- Two welded frames of thin steel tube stand side by side and are bolted together. This part keeps the bolt from crushing the tube under its head.
- The tube is 30 mm wide in the bolt's direction, with 2 mm walls. Datum: its face on the head's side.
- The far wall, from 28 to 30 mm, has a 9 mm hole and lies against the other frame.
- The hole in the near wall is cut to suit this part, which must go in after the frames are welded.
- Bolt: M8 socket head, 13 mm across the head. Tightened to 300 MPa on its 36.6 mm² stress area, it pulls with 11 kN.
- The head should lie on the tube's face, not sink in.
- Clean room at 20 to 24 °C, inside the station.
- Five bolts a station, 100 parts a year.

An 11 kN pull across a hollow tube would bow its 2 mm walls inward, and the bolt would lose its tension. The sleeve carries that force straight from the head to the far wall.

It passes through the near wall and stops against the inside of the far one, so it is 30 - 2 = 28 mm long and ends flush with the tube's face. The near wall then carries none of the clamping force. The far wall keeps its small hole and gives the sleeve a seat. Nothing has to be welded in, and the sleeve can be pushed in when the frames are joined.

It is turned from 303 stainless, 14 mm outside with an 8.5 mm bore for the M8 bolt. Chamfers of 0.5 mm help it into the hole and leave end faces 13 mm across, as wide as the bolt's head. At the far wall the contact lies between 9 and 13 mm: 11 000 N / 69 mm² = 159 MPa.

CAD program (build123d, mm):

```python
"""Rack sleeve."""

from build123d import *

TUBE_WALL = 2
SLEEVE_D, SLEEVE_BORE = 14, 8.5
RACK_TUBE = 30


def pair(middle, apart):
    return [middle - apart / 2, middle + apart / 2]


def on(bases, places):
    """The places, repeated on each base."""
    return [base * place for base in bases for place in places]


def raised(places, by):
    return on(places, [Pos(0, 0, by)])


CUT = Mode.SUBTRACT
UP = (Align.CENTER, Align.CENTER, Align.MIN)


def span(size):
    """From and to: as given, or a length about 0."""
    return sorted(size) if isinstance(size, (list, tuple)) else pair(0, size)


def rods(d, zs, places=(Pos(),), mode=Mode.ADD):
    """A round boss along the z axis of each place."""
    low, high = span(zs)
    if places:
        with Locations(raised(places, low)):
            Cylinder(d / 2, high - low, align=UP, mode=mode)


def bores(d, zs, places=(Pos(),)):
    rods(d, zs, places, CUT)


tube_width = RACK_TUBE

with BuildPart() as part:
    rods(SLEEVE_D, (TUBE_WALL - tube_width, 0))
    chamfer(part.edges().filter_by(GeomType.CIRCLE), 0.5)
    bores(SLEEVE_BORE, (-tube_width, 0))

result = part.part
```
